- Closes the back of a benchtop instrument above its chassis, and carries the air outlet and inlet.
- Datum: centre line and the chassis flange's top edge; x to the right as seen from the front, z up, mm.
- Opening: x = ±205, z = 0 to 380. The panel lies on ledges 2 below the outer face and should end flush.
- M4 inserts in the ledges: x = ±198, z = 43, 198 and 353, scattered by up to 0.5.
- Outlet: a 60 mm fan inside at (26, 173), M4 screws on a 50 square. A light trap covers it, with 2.9 mm screws at x = -24 and 76, z = 143 and 317.
- Inlet: centred at (-130, 218), 57 across. Its trap's screws are at x = -180 and -80, z = 74 and 248.
- No finger may reach the fan. Fan and traps weigh well under 1 kg.
- Wiped with 70% ethanol. 200 a year.

The ledges are 2 mm deep and the panel should end flush, so it is flat 2 mm aluminium sheet, 409 x 379 mm. That leaves 0.5 mm to the opening all round. It is laser cut, its edges are broken, and it is powder coated.

The six fixing holes are 5.3 mm for M4 screws. That gives 0.65 mm of play each way and takes up the inserts' 0.5 mm scatter without filing.

Both air openings are groups of seven level slots in a 57 mm circle. The slots are 4.5 mm high at a pitch of 7 mm: too narrow for a finger, with 2.5 mm bars between them. They are cut in the same pass as the outline, so no separate guards are needed. The fan's four holes are 4.5 mm; the traps' eight are 3.4 mm, so that their thread-forming screws pass freely and bite only in the traps.

The model, in CadQuery:

```python
"""Rear panel, drawn flat: x as in the brief, y up from the bench, which lies 167 below the brief's datum, z inward from the outer face."""

import math
import cadquery as cq


def grid(x, y, dx, dy):
    return sorted({(x + i * dx / 2, y + j * dy / 2) for i in (-1, 1) for j in (-1, 1)})


HALF = 210
WALL = 5
EAVE = 547
PANEL_BOLTS = [(x, z) for x in (-198, 198) for z in (210, 365, 520)]
INNER = HALF - WALL
REAR_JOINT = 167
HOSE_X = 26
HOSE_Z = 462
TRAP_PORT = 122
TRAP_BOLTS = grid(0, 57, 100, 174)
CLEAR = {3: 3.4, 4: 4.5, 5: 5.5, 6: 6.6, 8: 8.4}

# x, z and the way up: 1 upright, -1 turned by 180 degrees
TRAPS = [(HOSE_X, HOSE_Z - TRAP_PORT, 1), (-130, 385, -1)]  # air out, air in


def grille(x, y, d):
    """Slots over a fan, too narrow for a finger."""
    rows = range(-int(d / 14 - 0.5) * 7, int(d / 2), 7)
    slots = cq.Workplane("XY")
    for v in rows:
        if abs(v) < d / 2 - 3:
            length = round(2 * math.sqrt((d / 2) ** 2 - v * v))
            slots = slots.pushPoints([(x, y + v)]).slot2D(length, 4.5)
    return slots.extrude(2)


def spread(places, points):
    """The same points on each of several places."""
    return [(x + way * px, z + way * pz) for x, z, way in places for px, pz in points]


panel = (
    cq.Workplane("XY", origin=(0, (REAR_JOINT + EAVE) / 2, 0))
    .rect(2 * INNER - 1, EAVE - REAR_JOINT - 1)
    .extrude(2)
    .edges("|Z")
    .fillet(2)
)

for x, z, way in TRAPS:
    panel = panel.cut(grille(x, z, 57))

panel = (
    panel.faces(">Z")
    .workplane(origin=(0, 0, 0))
    .pushPoints(PANEL_BOLTS)
    .hole(5.3)  # wide, for the scatter of the cast housing
    .pushPoints(grid(HOSE_X, HOSE_Z - TRAP_PORT, 50, 50))
    .hole(CLEAR[4])
    .pushPoints(spread(TRAPS, TRAP_BOLTS))
    .hole(CLEAR[3])
)

result = panel
```
